A servo motor turns the last axis of a robot's wrist through this pinion. Measured from the motor's flange face, its 24 mm shaft runs from a shoulder at 7 mm to its tip at 49 mm, with an 8 mm wide parallel key and an M8 thread in the end. The mating wheel has 25 teeth of module 2 and lies from 31 to 49 mm, 50 mm from the motor's axis. The pinion goes in on the motor's shaft, through an 84 mm hole. Torque is 9 N m continuous and about 27 N m in peaks, at up to 3,510 rpm, in grease. 400 a year.

A 50 mm centre distance and a 25-tooth wheel leave one answer for the teeth: 25 of module 2, and a tip diameter of 54 mm, which passes the 84 mm hole.

The teeth are 20 mm wide, 1 mm past the wheel at each end, so small errors in position cost no contact. A peak of 27 N m puts 1.1 kN on a tooth, roughly 90 MPa at its root. I turn the blank in 16MnCr5, hob it and case-harden it. The bore is ground afterwards, the flanks are not, so the teeth are cut 0.08 mm thin to leave room for what hardening moves.

A 38 mm hub carries the teeth out to the wheel. The whole pinion is 43 mm long: it rests on the shaft's shoulder and stands 1 mm past the tip, so that a washer and end screw clamp it and not the shaft. Above the keyway 7 mm of steel remains under the teeth.

CAD program (CadQuery, mm):

```python
"""J6 pinion. z = 0 is its toothed end, 50 mm from the motor's flange face; +z points back to the motor."""

import math
import cadquery as cq


def polar(r, angle):
    return r * math.cos(math.radians(angle)), r * math.sin(math.radians(angle))


WRIST_MODULE = 2
J6_TEETH = 25
face = 20
hub = 38
length = 43
shaft = 24
key_width = 8
in_hub = 3.3
edge = 0.5  # chamfer
thinned = 0.04  # in modules: its share of the backlash, which leaves room for what the quench moves

backlash = thinned * WRIST_MODULE
keyway = shaft / 2 + in_hub
pitch = WRIST_MODULE * J6_TEETH / 2
rim = pitch + WRIST_MODULE


def half_tooth(module, teeth, r, backlash):
    """Half the angle, in degrees, that a 20 degree involute tooth covers at a radius."""
    pitch = module * teeth / 2
    unrolled = lambda q: math.tan(a := math.acos(min(pitch * math.cos(math.radians(20)) / q, 1))) - a
    return math.degrees((math.pi * module / 2 - backlash) / (2 * pitch) + unrolled(pitch) - unrolled(r))


def tooth_gaps():
    root = pitch - 1.25 * WRIST_MODULE
    foot = max(root + 0.4 * WRIST_MODULE, pitch * math.cos(math.radians(20)))
    tip = pitch + 1.05 * WRIST_MODULE

    def flank(r, side):
        return polar(r, side * (180 / J6_TEETH - half_tooth(WRIST_MODULE, J6_TEETH, r, backlash)))

    root_angle = 0.6 * (180 / J6_TEETH - half_tooth(WRIST_MODULE, J6_TEETH, foot, backlash))
    gap = (
        cq.Workplane("XY")
        .moveTo(*flank(foot, -1))
        .threePointArc(flank(pitch, -1), flank(tip, -1))
        .lineTo(pitch + 2 * WRIST_MODULE, 0)
        .lineTo(*flank(tip, 1))
        .threePointArc(flank(pitch, 1), flank(foot, 1))
        .lineTo(*polar(root, root_angle))
        .lineTo(*polar(root, -root_angle))
        .close()
        .extrude(face)
        .val()
    )
    return (
        cq.Workplane("XY")
        .polarArray(0, 180 / J6_TEETH, 360, J6_TEETH)
        .eachpoint(lambda loc: gap.moved(loc))
    )


blank = (
    cq.Workplane("XZ")
    .polyline([
        (shaft / 2 + edge, 0),
        (rim - edge, 0),
        (rim, edge),
        (rim, face - edge),
        (rim - edge, face),
        (hub / 2, face),
        (hub / 2, length - edge),
        (hub / 2 - edge, length),
        (shaft / 2 + edge, length),
        (shaft / 2, length - edge),
        (shaft / 2, edge),
    ])
    .close()
    .revolve(360, (0, 0, 0), (0, 1, 0))
)

key_slot = cq.Workplane("XY").box(keyway, key_width, length, centered=(False, True, False))

result = blank.cut(tooth_gaps()).cut(key_slot)
```
